- One of two rods that carry a sliding side plate on a gripper jaw, set by hand.
- Datum: the plate's back face.
- The rod runs through a beam 34 mm wide, in two PTFE-lined bushes of 18 mm bore, 15 long.
- The plate needs 140 mm of travel, in steps of 20. With the plate against the beam the travel is zero.
- Plate, 4 mm thick, and a tie bar, 5 mm thick, are screwed to the ends with M8 x 16 screws through 9 mm holes. The tie bar stops the plate from leaving the beam.
- Load: 125 N downward at the plate, if a bag lands on its edge while it is fully in.
- Dust, wiped down; 240 a year.

Lined bushes want a smooth, rust-free shaft, and ground 303 bar comes that way at 18 mm. Only the ends need work: faced, chamfered to enter the bushes, and tapped.

The length is 188 mm. Less the 34 mm beam, that allows 154 mm of travel, so the last 20 mm step is reached before the tie bar touches.

At full reach the load acts 154 mm from the beam: 125 × 0.154 = 19 N·m, or 34 N/mm² in the plain rod, with about 0.15 mm of bending. Play in the short bushes will add more.

Both ends have the same M8 thread, 14 mm deep, for the 12 mm at most that a screw reaches in. The rod can go in either way round.

The model, in CadQuery:

```python
"""Guide rod."""

import cadquery as cq

LEAD_IN = 0.5
POINT = 0.3  # a drill's cone, in diameters
ROD_D = 18
ROD_L = 188
ROD_THREAD = 14
THREAD_D = 8
PILOT_D = 6.8
PILOT_DEPTH = ROD_THREAD + 2

rod = (
    cq.Workplane("XY")
    .circle(ROD_D / 2)
    .extrude(ROD_L)
    .faces("<Z or >Z")
    .edges()
    .chamfer(LEAD_IN)
)

# M8 tapped hole, with its drilled pilot running on past the thread
tapped = (
    cq.Workplane("XZ")
    .polyline([
        (0, 0),
        (THREAD_D / 2, 0),
        (THREAD_D / 2, ROD_THREAD),
        (PILOT_D / 2, ROD_THREAD),
        (PILOT_D / 2, PILOT_DEPTH),
        (0, PILOT_DEPTH + POINT * PILOT_D),
    ])
    .close()
    .revolve(360, (0, 0, 0), (0, 1, 0))
)

result = rod.cut(tapped).cut(tapped.mirror("XY").translate((0, 0, ROD_L)))
```
